Two parallel bed beams carry a wood lathe's headstock and tailstock, and this member ties them together at three places along their length. The beams' facing sides are 160 mm apart; each beam is 90 mm high, with 10 mm T-slots centred 22.5 and 67.5 mm below its top, and nothing may stand above that top. A cutter pushes on the work with 100 N, up to 430 mm above the beams, which have their centrelines 220 mm apart, so one beam is pressed down and the other lifted by 195 N. The lathe stands indoors in wood dust, and 30 members are needed a year.

The member has to hold 160 mm between the beams and carry 100 × 430 / 220 = 195 N from one to the other. I saw it from 60 x 90 mm slotted profile in 6063. Set flush with the beams' tops, its side slots lie at the same 22.5 and 67.5 mm as theirs, so a standard corner bracket in the inside corner joins the two without any drilling. A 60 mm square section flush with the tops would carry the load too, but its slot would lie at 30 mm, out of line with the beams'. The piece is a plain length with square ends, and the saw cut sets the beams' spacing, so length and squareness are the only things to check.

The model, in build123d:

```python
"""Front cross member, drawn on end: its length runs along z from one beam's side, and the beams' tops lie at y = 45."""

import math
from functools import cache
from build123d import *

BOTH = (-1, 1)
BEAM_W, BEAM_H = 60, 90
SLOT_W, SLOT_LIP, SLOT_DEEP, SLOT_ROOM, SLOT_PITCH = 10, 4.5, 13.5, 20, 45
PROFILE_WALL, PROFILE_R = 1.8, 3
TAIL_RAIL_XS, X_RAIL_XS = (110, -110), (-220, -610)
FRONT_CROSS_L, REAR_CROSS_L = (a - b - BEAM_W for a, b in (TAIL_RAIL_XS, X_RAIL_XS))


def outline(points, radius=0):
    """A polygon with its corners rounded."""
    face = Face(Wire.make_polygon(points))
    face = face if face.normal_at().Z > 0 else -face
    return face.fillet_2d(radius, face.vertices()) if radius else face


def plate(plane, face, thickness, mode=Mode.ADD):
    extrude(plane * face, amount=abs(thickness), dir=plane.z_dir * math.copysign(1, thickness), mode=mode)


def oblong(u0, u1, v0, v1, radius=0):
    return outline([(u0, v0), (u1, v0), (u1, v1), (u0, v1)], radius)


def groove(grow=0):
    """A T-slot in a face on y = 0, or the wall round it."""
    w, room, deep = SLOT_W / 2, SLOT_ROOM / 2 + grow, SLOT_DEEP + grow
    mouth = [(room, 0)] if grow else [(w, 0), (w, -SLOT_LIP), (room, -SLOT_LIP)]
    half = [*mouth, (room, -8.5 - grow / 2), (5.5 + grow / 2, -deep)]
    return outline(half + [(-x, y) for x, y in half[::-1]])


@cache
def profile_section(height):
    """60 wide; 90 high with two M8 cores, or 60 high with one M12 core."""
    cores, core_d, boss_d = ((-SLOT_PITCH / 2, SLOT_PITCH / 2), 6.8, 13) if height == BEAM_H else ((0,), 10.3, 18.5)
    slots = [Location((0, s * height / 2, 0), (0, 0, 90 - s * 90)) for s in BOTH] + [Location((s * BEAM_W / 2, y, 0), (0, 0, -s * 90)) for s in BOTH for y in cores]
    with BuildSketch() as hollows:
        Rectangle(BEAM_W - 2 * PROFILE_WALL, height - 2 * PROFILE_WALL)
        add([place * groove(PROFILE_WALL) for place in slots], mode=Mode.SUBTRACT)
        with Locations(*[(0, y) for y in cores]):
            Circle(boss_d / 2, mode=Mode.SUBTRACT)
            Rectangle(BEAM_W, 2.2, mode=Mode.SUBTRACT)
        for s in BOTH:
            add(oblong(-1.1, 1.1, s * cores[-1], s * height / 2), mode=Mode.SUBTRACT)
    with BuildSketch() as section:
        RectangleRounded(BEAM_W, height, PROFILE_R)
        add(hollows.sketch, mode=Mode.SUBTRACT)
        add([place * groove() for place in slots], mode=Mode.SUBTRACT)
        with Locations(*[(0, y) for y in cores]):
            Circle(core_d / 2, mode=Mode.SUBTRACT)
    return section.sketch.face()


height = BEAM_H
length = FRONT_CROSS_L

with BuildPart() as member:
    plate(Plane.XY, profile_section(height), length)

result = member.part
```
